Design the removable cover for a valve housing on the column of a sprue picker.

- The fixed half is a back plate on the column, 154 mm wide and 275 mm high. It has shelves 73 mm deep at top and bottom, and narrow flanges at the sides.
- Datum: the column's face and the lower shelf's outer face. Each side flange has two M4 threads, 14 mm from the column, at heights 104 and 255.
- Valves and tube bends reach 94 mm from the column.
- A conduit rises from the top shelf and must stay in place when the cover comes off.
- Valves blow off inside, up to 3 litres of air a second. No finger may get in.
- The cover needs its own earth connection.
- One fitter takes it off with a hex key.

Yearly quantity: 300.

The shelves already close most of the top and bottom, so the lid needs only a front, two sides and a strip at each end. It pulls straight off, and the conduit stays on its shelf.

The front stands 100 mm from the column. Inside the 1.2 mm sheet, that leaves nearly 5 mm over the tube bends. Sloping strips, 25 mm deep and 40 mm high, close the space between front and shelves.

Everything folds from one laser-cut blank of DC01. The slopes meet the sides in open seams, so there is no welding; powder coating follows.

Five slots of 60 × 3 mm let the exhaust out. Their 890 mm² pass 3 litres a second at about 3.4 m/s, and 3 mm is too narrow for a finger.

Two 4.5 mm holes in each side take the M4 screws. A 4 mm hole in the front takes a pressed earth stud.

The model, in build123d:

```python
"""Valve lid."""

import math
from build123d import *

REAR = (1, 0, 0)
FAR = (0, 1, 0)
UP = (0, 0, 1)
BOTH = (-1, 1)
SHEET = 1.2
BOX_HALF = 77
BOX_H = 275
BOX_SHELF = 73
BOX_DEPTH = 100
BOX_BEVEL = 40
LID_SCREWS = [(14, 104), (14, 255)]
LID_VENT, LID_VENTS = (60, 3), [(0, 122 + 8 * k) for k in range(5)]  # for the valves' exhaust
LID_STUD = (20, 60)


def outline(*corners):
    """A polygon; a third number rounds that corner."""
    with BuildSketch() as shape:
        Polygon(*[corner[:2] for corner in corners], align=None)
        for u, v, *radius in corners:
            if radius:
                fillet(shape.vertices().sort_by_distance((u, v, 0))[0], radius[0])
    return shape.sketch


def slot(length, width, u=0, v=0, turn=0):
    with BuildSketch() as shape:
        with Locations((u, v)):
            SlotOverall(length, width, rotation=turn)
    return shape.sketch


def bent(points, t, radius):
    """The section of a bent sheet: one face follows the points, and the metal lies to their left."""
    ways = [(Vector(b) - Vector(a)).normalized() for a, b in zip(points, points[1:])]
    lefts = [Vector(-w.Y, w.X) for w in ways]
    face, back = [], []
    for k, point in enumerate(points):
        a, b = lefts[max(k - 1, 0)], lefts[min(k, len(lefts) - 1)]
        across, turn = Vector(point) + (a + b) * (t / (1 + a.dot(b))), a.cross(b).Z
        radii = () if abs(turn) < 1e-6 else (radius + t, radius) if turn > 0 else (radius, radius + t)
        face.append((*point, *radii[:1]))
        back.append((across.X, across.Y, *radii[1:]))
    return outline(*face, *reversed(back))


def across(axis, at):
    """The sketch plane across an axis: its coordinates are (y, z), (x, z) or (x, y)."""
    return {"x": Plane.YZ.offset(at), "y": Plane.XZ.offset(-at), "z": Plane.XY.offset(at)}[axis]


def prism(shape, axis, start, end, mode=Mode.ADD, draft=0):
    """Extrudes a sketch along an axis; with draft it narrows from start to end."""
    way = Vector({"x": REAR, "y": FAR, "z": UP}[axis]) * math.copysign(1, end - start)
    if not draft:
        return extrude(across(axis, start) * shape, abs(end - start), way, mode=mode)
    body = Solid.extrude_taper(shape.face(), (0, 0, abs(end - start)), draft)
    body = body if way.dot(across(axis, start).z_dir) > 0 else body.mirror(Plane.XY)
    return add(body.moved(across(axis, start).location), mode=mode)


def pierce(axis, start, end, d, places):
    """A pattern of equal holes along an axis."""
    with BuildSketch(mode=Mode.PRIVATE) as holes:
        with Locations(*places):
            Circle(d / 2)
    prism(holes.sketch, axis, start, end, Mode.SUBTRACT)


w, h, d, t = BOX_HALF + SHEET, BOX_H, BOX_DEPTH, SHEET
cheek = outline((1, 0, 2), (BOX_SHELF, 0), (d - 4, BOX_BEVEL - 4), (d - 4, h - BOX_BEVEL + 4), (BOX_SHELF, h), (1, h, 2))
with BuildPart() as part:
    prism(bent([(w, d - 8), (w, d), (-w, d), (-w, d - 8)], t, t), "z", BOX_BEVEL + 3, h - BOX_BEVEL - 3)
    prism(bent([(BOX_SHELF + 2, 0), (d, BOX_BEVEL), (d, h - BOX_BEVEL), (BOX_SHELF + 2, h)], t, t), "x", 2 * t - w, w - 2 * t)
    for s in BOTH:
        prism(cheek, "x", s * BOX_HALF, s * w)
    pierce("x", -w, w, 4.5, LID_SCREWS)
    pierce("y", d - t, d, 4, [LID_STUD])
    for at in LID_VENTS:
        prism(slot(*LID_VENT, *at), "y", d - t, d, Mode.SUBTRACT)

result = part.part
```
